- Presses a carbon propeller onto the motor of a delivery drone, so that screw heads do not dig into the carbon.
- Propeller hub: 36 mm across, flat on top, with four 3.2 mm holes on a 23 mm circle.
- Four M3 cap screws, heads 5.5 mm across, 20 mm long. They pass this part and the 9 mm hub and need 8 mm of thread in the motor.
- The shaft's 10 mm spigot ends 1 mm below the hub's top.
- Peak thrust of 82 N lifts the propeller against this part; peak torque is 2.8 N m.
- Outdoors, in rain. Needed: 600 a year.

Screw length sets the thickness: 20 − 9 − 8 leaves 3 mm. A flat ring of that thickness is enough, so it is laser-cut from 6061 sheet, with no second operation on its shape.

At 32 mm across it stays inside the propeller's hub and reaches 1.75 mm beyond the screw heads. About 680 mm² then presses on the carbon instead of four small heads. The peak thrust adds only 82 / 680 = 0.12 MPa to the clamping pressure.

The holes are 3.4 mm, so the screws find the threads below freely; the spigot centres the propeller, not this ring. The middle is open at 10.5 mm. Tumbling takes off the laser's burr, which would otherwise mark the carbon, and e-coat keeps the aluminium from touching carbon in the wet.

The model, in CadQuery:

```python
"""Hub clamp."""

import cadquery as cq

SPIGOT_D = 10
PROP_SCREW_R = 11.5
CLAMP_D, CLAMP_T = 32, 3
CLEAR = {3: 3.4, 4: 4.5, 5: 5.5}

result = (
    cq.Workplane("XY")
    .circle(CLAMP_D / 2)
    .circle(SPIGOT_D / 2 + 0.25)
    .extrude(CLAMP_T)
    .faces(">Z")
    .workplane(origin=(0, 0, CLAMP_T))
    .polarArray(PROP_SCREW_R, 45, 360, 4)
    .hole(CLEAR[3])
)
```
